- A plug that hides one cover screw low on a prosthetic shin and keeps water out of its well.
- Datum: the screw's axis and the seat under its head.
- Screw: M3 button head, 1.65 mm high, which must stay untouched.
- Well: 6.2 mm across at the seat, widening to about 6.6 mm at its mouth, 11 mm up.
- Round the mouth, the curved panel has a recess 13.4 mm square and 0.7 mm deep.
- It is opened only for service, then used again, with no adhesive.
- Outdoors, with rain, and trouser cloth rubbing over it.
- One per leg, so 1,500 a year.

Trouser cloth would catch a high edge, so the cap stands only 0.3 mm above the panel and follows its curve. The head is 13 mm square with R2 corners. That leaves 0.2 mm all round in the recess, enough for a pick to get under it.

It holds by a stem in the screw's well. The stem is about 7 mm across where it grips, some 0.3 mm a side more than the well, and that squeeze also seals it. I keep it hollow, with a bore of about 3.5 mm, so that the wall folds inward instead of jamming. The tip narrows to 5.6 mm to find the hole.

The stem ends 2.8 mm above the screw's head, so it never bottoms and lifts the cap. EPDM, pressed in a mould, stands rain and sun and springs back after each removal.

The model, in CadQuery:

```python
"""Screw cap, drawn in its place on the shin: the origin lies on the knee axis, x points forward and z up.

The screw's axis runs along x at y = 0, z = -147, and the seat under its head is at x = 15.
The stem's heights count from x = 13, 2 mm under that seat.
"""

import math
import cadquery as cq

WEB_X = 13
SHELL_ROWS = [(-182, -34, 21.5, 28, 4.5, 2.5), (-170, -35.5, 23, 29, 4.5, 2.5), (-150, -36, 26.5, 30, 4.5, 2.5), (-132, -35.5, 29, 31, 4.3, 2.5),
              (-115, -34, 31, 31.5, 4, 2.5), (-98, -34.5, 32.5, 32, 4, 2.5), (-78, -34.5, 33.5, 32.5, 4, 2.5), (-56, -28, 35, 33, 4, 2.5),
              (-38, -22.5, 36, 33, 4, 2.5), (-27, -23.5, 37.5, 33.5, 4.5, 2.5), (-17, -28.5, 39.5, 34.5, 5, 2.6), (-8, -31.5, 41.5, 35, 5.5, 2.6),
              (0, -32.5, 42, 35, 5.5, 2.6), (10, -31, 41, 35, 5.5, 2.6), (18, -27, 37.5, 34.5, 5.5, 2.8), (24, -21.5, 32, 33.5, 5, 3),
              (28, -16, 25.5, 31.5, 4.5, 3.3), (30.5, -10.5, 18, 28.5, 4, 3.5), (32, -5, 10, 22, 3.5, 3.5)]
PAD_SUNK = 0.7
PAD_PROUD = 0.6
CAP_Z, CAP_W, CAP_R = -147, 13, 2
WELL_D = 6.2
RUBBER_GRIP = 0.3
UPRIGHT = cq.Plane(origin=(0, 0, 0), xDir=(0, 0, 1), normal=(1, 0, 0))


def section(x, half, z0, z1, mid, n_low, n_high):
    """The outline across X: widest at mid; a fullness of 2 is an ellipse, 6 nearly a square."""
    edges = []
    for high, power in ((z1 - mid, n_high), (z0 - mid, n_low)):
        turns = [k * math.pi / 400 for k in range(401)]
        rise = [high * math.sin(t) ** (2 / power) if 0 < k < 400 else 0 for k, t in enumerate(turns)]
        fine = [(x, half * math.copysign(abs(math.cos(t)) ** (2 / power), math.cos(t)), mid + r) for t, r in zip(turns, rise)]
        run = [0]
        for a, b in zip(fine, fine[1:]):
            run.append(run[-1] + math.dist(a, b))
        points = [cq.Vector(*fine[0])]
        for k in range(1, 14):
            s = run[-1] * k / 14
            i = max(j for j, length in enumerate(run) if length <= s)
            part = (s - run[i]) / (run[i + 1] - run[i])
            points.append(cq.Vector(*[a + (b - a) * part for a, b in zip(fine[i], fine[i + 1])]))
        points.append(cq.Vector(*fine[-1]))
        ways = [cq.Vector(0, 0, math.copysign(run[-1] / 14, way * high)) for way in (1, -1)]
        edges.append(cq.Edge.makeSpline(points, tangents=ways, parameters=list(range(15)), scale=False))
    return cq.Wire.assembleEdges(edges)


def even(rows, count):
    """Rows at even steps, on curves that pass through the given ones and never overshoot them."""
    steps = [math.hypot(b[0] - a[0], max(abs(v - u) for u, v in zip(a[1:4], b[1:4]))) for a, b in zip(rows, rows[1:])]
    rates = [[(v - u) / h for u, v in zip(a, b)] for a, b, h in zip(rows, rows[1:], steps)]
    slopes = [rates[0], *([2 * p * q / (p + q) if p * q > 0 else 0 for p, q in zip(a, b)] for a, b in zip(rates, rates[1:])), rates[-1]]
    out = []
    for i in range(count):
        s, k = i * sum(steps) / (count - 1), 0
        while k < len(steps) - 1 and s > steps[k]:
            s, k = s - steps[k], k + 1
        t, h = s / steps[k], steps[k]
        out.append([(1 + 2 * t) * (1 - t) ** 2 * a + t * (1 - t) ** 2 * h * p + t * t * (3 - 2 * t) * b + t * t * (t - 1) * h * q
                    for a, b, p, q in zip(rows[k], rows[k + 1], slopes[k], slopes[k + 1])])
    return out


def shin_form(inset=0):
    """The knee's outer form, or the same further in."""
    top = SHELL_ROWS[-1][0]
    _, back, front, half, *_ = next(row for row in SHELL_ROWS if row[0] == 0)
    rows = [(z * (1 - inset / top), b * (1 - inset / half), r * (1 + inset / back), f * (1 - inset / front), 0, *n) if z > 0 else (z, b - inset, r + inset, f - inset, 0, *n)
            for z, r, f, b, *n in SHELL_ROWS]
    return cq.Workplane(obj=cq.Solid.makeLoft([section(*row).moved(UPRIGHT.location) for row in even(rows, 36)]))


def cap_prism():
    return (
        cq.Workplane("YZ", origin=(WEB_X, 0, CAP_Z))
        .rect(CAP_W, CAP_W)
        .extrude(25)
        .edges("|X")
        .fillet(CAP_R)
    )


def cap_stem(tip=6.5):
    """A hollow stem that grips in a screw's well."""
    grip = WELL_D / 2 + 0.1 + RUBBER_GRIP
    lead = cq.Solid.makeCone(WELL_D / 2 - 0.3, grip, 0.7, cq.Vector(0, 0, tip))
    body = cq.Solid.makeCone(grip, grip + 0.1, 16 - tip - 0.7, cq.Vector(0, 0, tip + 0.7))
    hollow = cq.Solid.makeCone(1.8, 1.6, 16 - tip, cq.Vector(0, 0, tip))
    return (
        cq.Workplane(obj=lead)
        .union(cq.Workplane(obj=body))
        .cut(cq.Workplane(obj=hollow))
        .rotate((0, 0, 0), (0, 1, 0), 90)
        .translate((WEB_X, 0, CAP_Z))
    )


cap = (
    cap_prism()
    .intersect(shin_form(-PAD_PROUD / 2))
    .cut(shin_form(PAD_SUNK).cut(cap_stem()))
)

result = cap
```
